- Fixed support for the upper pivot of a swinging turret in a ball launcher. The turret's ball tube lies between the column below and that pivot.
- Datum: swing axis, y forward, z from the table.
- Column, top at z = 164: a 2.6 mm slot on x = 0, and boss faces at x = 1.25 with 2.3 mm pilots at (y, z) = (−32.2, 155) and (−34, 127). A 7 mm boss crosses the column's split at (−39.5, 148). A journal 48.8 mm across fills the axis up to z = 196.
- Pivot: M5 screw on the axis, shoulder seated at z = 278, nut 8 mm across flats below. Round the shoulder a 12 mm friction washer lies on the arm, and on it the swing lever, by which the motor turns the turret.
- Ball tube: back at y = −23.2 up to z = 209, then bending forward with its outside on R68.2 about (45, 209).
- Turret: rear wall at y = −39.7, a 7 mm boss across the split at (−37.7, 243). It swings 17° each way, and its shelves, up to z = 194, stop against the arm at 19°.
- Loads at the pivot: 0.3 N m about the axis, and 5 N forward from the turret's bush at z = 290.
- 20,000 a year, indoors.

The arm has to pass between a ball tube and a wall that both swing, so it must be thin across and stiff fore and aft. A flat 2.5 mm steel strip on edge does that, blanked and bent from S235 and zinc coated. A plastic post that stiff would not fit the slot. A 2.6 mm slot is too tight for the steel as well: against its bosses the strip has 0.05 mm to spare, and hot-rolled 2.5 mm sheet may be nearly 0.2 mm over. The column's designer is therefore asked to make the slot 0.2 mm deeper in the column's left half, 2.8 mm across in all; the thickest strip then still has 0.05 mm to spare. The arm needs no change for it, since its screws hold it against the bosses and not the slot.

The strip is narrowest beside the journal, 8.5 mm. There the pivot's torque gives 300 / (0.274 × 8.5 × 2.5²) = 21 MPa, and the forward pull, 5 N at 126 mm, about 21 MPa. The shelves strike its flat sides, so it is the swing stop as well.

Higher up its rear edge steps forward to y = −33, to clear the boss, and its front edge leans over the tube's bend. The top is bent over to the right on a 2.5 mm radius. A bend cannot begin on the axis itself, so the flat tab runs out to x = 15, forward past a notch, and back to an eye with a 5.1 mm hole on the axis.

CAD program (CadQuery, mm):

```python
"""Swing arm. Screwed to the lower column, it reaches round the elbow and carries the turret's upper pivot and the swing lever."""

import math
import cadquery as cq

BIG_CLEAR = 3.2
SEAM = 164
ARM_T, ARM_BEND, ARM_TOP, ARM_SCREWS = 2.5, 2.5, 278, [(-32.2, 155), (-34, 127)]
ARM_REAR, ARM_FRONT, ARM_FOOT, ARM_HEAD = -38.5, -30, (-35.5, -26), (-33, -13)  # its edges at the seam, beside the journal, and at the bend
ARM_EYE, ARM_TAB = 7.5, 15
ARM_BEND_X, ARM_BEND_Z = ARM_T / 2 + ARM_BEND, ARM_TOP - ARM_T - ARM_BEND
PIVOT_THREAD = 5


def polar(r, angle, centre=(0, 0)):
    return (centre[0] + r * math.cos(math.radians(angle)), centre[1] + r * math.sin(math.radians(angle)))


def outline(plane, points):
    """A closed wire through corners (x, y, radius); the first and last are sharp (x, y)."""
    path = plane.moveTo(*points[0])
    for before, (x, y, radius), after in zip(points, points[1:-1], points[2:]):
        spot = cq.Vector(x, y)
        into = (spot - cq.Vector(*before[:2])).normalized()
        out = (cq.Vector(*after[:2]) - spot).normalized()
        reach = radius * math.tan(into.getAngle(out) / 2)
        start, end = spot - into * reach, spot + out * reach
        path = path.lineTo(start.x, start.y).tangentArcPoint((end.x, end.y), relative=False)
    return path.lineTo(*points[-1]).close()


def arm_post():
    """The upright of the swing arm in y and z, from the rear end of its bend round to the front end."""
    (foot_rear, foot_front), (head_rear, head_front), (y, z) = ARM_FOOT, ARM_HEAD, ARM_SCREWS[1]
    rear = [(head_rear, ARM_BEND_Z), (head_rear, 237, 5), (ARM_REAR, 226, 5), (ARM_REAR, 155, 3), (foot_rear, 152, 3), (foot_rear, 142, 5), (y - 6, z - 5, 4)]
    return rear + [(y + 4, z - 5, 4), (foot_front, 141, 5), (foot_front, 160, 3), (ARM_FRONT, SEAM, 3), (ARM_FRONT, 207, 10), (head_front, 267, 5), (head_front, ARM_BEND_Z)]


def arm_tab():
    """Its bent-over top in x and y, from the front end of the bend round the eye on the swing axis."""
    (rear, front), throat = ARM_HEAD, ARM_BEND_X + 3
    return [(ARM_BEND_X, front), (throat, front, 2.5), (throat, -ARM_EYE, 2.5), (-ARM_EYE, -ARM_EYE, 7), (-ARM_EYE, ARM_EYE, 7), (ARM_TAB, ARM_EYE, 7), (ARM_TAB, rear, 3), (ARM_BEND_X, rear)]


side = cq.Workplane("YZ", origin=(-ARM_T / 2, 0, 0))
top = cq.Workplane("XY", origin=(0, 0, ARM_TOP))
centre = (ARM_BEND_X, ARM_BEND_Z)

post = outline(side, arm_post()).extrude(ARM_T)
bend = (
    cq.Workplane("XZ", origin=(0, ARM_HEAD[1], 0))
    .moveTo(ARM_BEND_X, ARM_TOP)
    .threePointArc(polar(ARM_BEND + ARM_T, 135, centre), (-ARM_T / 2, ARM_BEND_Z))
    .lineTo(ARM_T / 2, ARM_BEND_Z)
    .threePointArc(polar(ARM_BEND, 135, centre), (ARM_BEND_X, ARM_TOP - ARM_T))
    .close()
    .extrude(ARM_HEAD[1] - ARM_HEAD[0])
)
tab = outline(top, arm_tab()).extrude(-ARM_T)

screws = side.pushPoints(ARM_SCREWS).circle(BIG_CLEAR / 2).extrude(ARM_T)
pivot = top.circle((PIVOT_THREAD + 0.1) / 2).extrude(-ARM_T)

result = post.union(bend).union(tab).cut(screws).cut(pivot)
```
